Chains run along one edge of a vehicle's roller deck, under the roof of an aluminium beam. At both ends of the beam this space is open, and a 12 mm test finger must not get in. Design the closure.

Seen on the beam's end, Y starts at its outer face and Z at the platform's top. The beam is 30 mm wide, from Z 20 to 180. Its roof, 5 mm thick, reaches to Y 90, and a sheet fence closes the far side at Y 88 to 90. Below the beam an apron at Y 27 to 30 reaches to Z 1. The platform's own edge is 8 mm further in than the beam's end, so a gap remains there.

The beam's end has two M4 threads, at Y 15, Z 26.5 and Z 176. No load except knocks. Two per vehicle, 80 a year.

A flat sheet on the beam's end closes the space. It carries no load, so it is 2 mm DC01, laser-cut, tumbled and powder-coated. Because it is flat and unhanded, the same piece fits both ends.

The main area, 90 x 160 mm, covers the beam and the space under its roof out to the fence. That alone would leave a way in below, between its lower edge and the platform. A tab from Y 27 to 90 therefore reaches down to Z -10. It hangs 10 mm below the platform's top and 8 mm outside its edge, so the gap that remains is narrower than the 12 mm finger.

Two 4.5 mm holes at Y 15 match the threads. Both screws are in the beam, and the rest of the sheet stands free; at 2 mm it is stiff enough over 75 mm.

CAD program (CadQuery, mm):

```python
"""Drive cap. Y starts at the beam's outer face, as in the brief, but Z starts at the floor: the platform's top is at Z 555."""

import cadquery as cq


def grid(us, vs):
    return [(u, v) for u in us for v in vs]


CLEAR = {3: 3.4, 4: 4.5, 5: 5.5, 6: 6.6, 8: 9, 10: 11, 12: 13.5}  # ISO 273 medium
skin_t = 2
platform_z = 555
platform_t = 5
beam_t = 30
beam_z = 575
drive_top = 735
guard_w = 90
beam_sole = 13
apron_t = 3


def cap_screws(top):
    return grid([beam_t / 2], (beam_z + beam_sole / 2, top - 4))


def beam_cap(top, width):
    height = top - beam_z
    part = (
        cq.Workplane("YZ")
        .center(width / 2, (beam_z + top) / 2)
        .rect(width, height)
        .extrude(skin_t / 2, both=True)
        .edges("|X")
        .fillet(1)
    )
    if width > beam_t:  # a tab shuts the chains' room down to the platform's edge
        tab_w = width - beam_t + apron_t
        tab = (
            cq.Workplane("YZ")
            .center(width - tab_w / 2, platform_z - 2 * platform_t + height / 2)
            .rect(tab_w, height)
            .extrude(skin_t / 2, both=True)
            .edges("|X")
            .fillet(1)
        )
        part = part.union(tab)
    holes = (
        cq.Workplane("YZ")
        .pushPoints(cap_screws(top))
        .circle(CLEAR[4] / 2)
        .extrude(skin_t, both=True)
    )
    return part.cut(holes)


def make_drive_cap():
    return beam_cap(drive_top, guard_w)


result = make_drive_cap()
```
